Four TO-220 transistors in a power unit lose up to 1.6 W each and must stay under 110 °C in air at 40 °C. Design the part that cools them. Datum: their mounting plane, the unit's centreline and the part's underside, in mm.
- Mounting holes 17 high, at 29 and 16 left, 1 and 14 right. M3 screws reach 4.7 past the mounting plane. Bodies are 10 wide.
- Two M3 screws come up through the circuit board, 3 ahead of the plane, 22 left and 11 right, reaching 5.65 into the part.
- A thermistor 3 thick, centred 2.5 ahead, 22 right and 11.75 high, is glued against its end.
- Slow air, about 1.4 l/s through the whole housing, flows square to the mounting plane, from the transistors' side.
- Free room: 31 ahead of the plane, 66 high.
- 20,000 a year.

The load is 4 x 1.6 = 6.4 W, and the section is the same all the way up, so an aluminium 6063 extrusion sawn to 55 suits it. A web 5 thick and 55 wide backs all four transistors. Its right end lies at 20.5, where the thermistor touches. Seven fins, 2 thick and 17 deep, point away from the transistors.

The web stands square to the air and would block it. I mill it away above 37, so that air passes between the upper fins. The fins keep about 12,800 mm² of surface. At an assumed 10 W/m²K that is 50 °C of rise, to be tested.

The narrowest gaps are 5 wide, 3.4 times as deep as wide. The two holes from below leave only 0.5 of web on the fin side, so a fin stands behind each. They are 7.5 deep. The transistor holes are tapped through the web. Two further tapped holes sit at 33.

The part in CadQuery (millimetres):

```python
"""Heat sink. The mounting plane is x = 68 and ahead is -x; left of the centreline is +y, and the underside is z = 0."""

import cadquery as cq

WIDTH = 90
M3 = 3
FIN_Y = (32, 22, 13, 4.5, -4, -11, -18)
FIN = 2
FIN_TIP = 46
SINK_X = (63, 68)
SINK_H = 55
WEB_H = 37
SPARE_H = 33
SPARE_Y = (17, -8)
WEB_Y = (FIN_Y[-1] - 2.5, FIN_Y[0] + 2.5)  # the web backs the outer transistors fully
SINK_SCREWS, SINK_THREAD = [(65, FIN_Y[1]), (65, FIN_Y[5])], 7.5
STAGE_Y = (22.5, -7.5)
FET_OFF = 6.5
FET_H = 17
FET_Y = [y + s * FET_OFF for y in STAGE_Y for s in (-1, 1)]
SINK_HOLES = [(y, FET_H) for y in FET_Y] + [(y, SPARE_H) for y in SPARE_Y]

fins = (
    cq.Workplane("XY")
    .pushPoints([((FIN_TIP + SINK_X[0]) / 2, y) for y in FIN_Y])
    .rect(SINK_X[0] - FIN_TIP, FIN)
    .extrude(SINK_H)
)
sink = (
    cq.Workplane("XY", origin=(SINK_X[0], WEB_Y[0], 0))
    .box(SINK_X[1] - SINK_X[0], WEB_Y[1] - WEB_Y[0], SINK_H, centered=False)
    .union(fins)
    .edges("|Z")
    .fillet(0.5)
)

# the web is cut away at the top, so that air passes between the fins
sink = sink.cut(
    cq.Workplane("XY", origin=(SINK_X[0] - 1, 0, WEB_H))
    .box(WIDTH, WIDTH, SINK_H, centered=(False, True, False))
)
sink = sink.cut(
    cq.Workplane("YZ", origin=(SINK_X[1], 0, 0))
    .pushPoints(SINK_HOLES)
    .circle(M3 / 2)
    .extrude(-(SINK_X[1] - SINK_X[0] + 1))
)
sink = sink.cut(
    cq.Workplane("XY")
    .pushPoints(SINK_SCREWS)
    .circle(M3 / 2)
    .extrude(SINK_THREAD)
)

result = sink
```
